Please design the soft layer between a video transmitter and its aluminium heat sink. Both faces are flat: the transmitter's is 32.5 x 30.5 mm, the sink's seat 33.1 x 31.1 mm. Four M2 screws pull them together. They stand on a 25.5 mm square about the centre, 18.03 mm out toward the corners, in 2.2 mm holes that must stay clear.

Up to 9 W passes through. The layer may lift the transmitter by 1 mm at most, and it has to stay on the sink when the transmitter is taken out. Yearly need: 1,500.

A thin, soft sheet fills the unevenness between two hard faces. I use silicone sheet, 0.5 mm thick, half of the lift allowed, with its own tack to hold it on the sink. It must be a grade with tack on one face only, laid with that face on the sink; tacky on both, it could come away with the transmitter. It is cut on a steel-rule die.

The outline is a square with its corners toward the screws. Each corner lies 16 mm from the centre before a 1.5 mm rounding, which brings it in to 15.4 mm. The screw holes begin at 18.03 - 1.1 = 16.9 mm, so 1.5 mm stays free for the pad to spread when it is squeezed. No holes are needed.

The area is about 510 mm². For a sheet of 1 W/(m K), 9 W gives 9 x 0.0005 / 0.00051 = 9 K across the pad; a better filled grade lowers that in proportion.

The part in CadQuery (millimetres):

```python
"""Thermal pad."""

import cadquery as cq

PAD_T, THERMAL_PAD_R = 0.5, 16

result = (
    cq.Workplane("XY")
    .polygon(4, 2 * THERMAL_PAD_R)
    .extrude(PAD_T)
    .edges("|Z")
    .fillet(1.5)
)
```
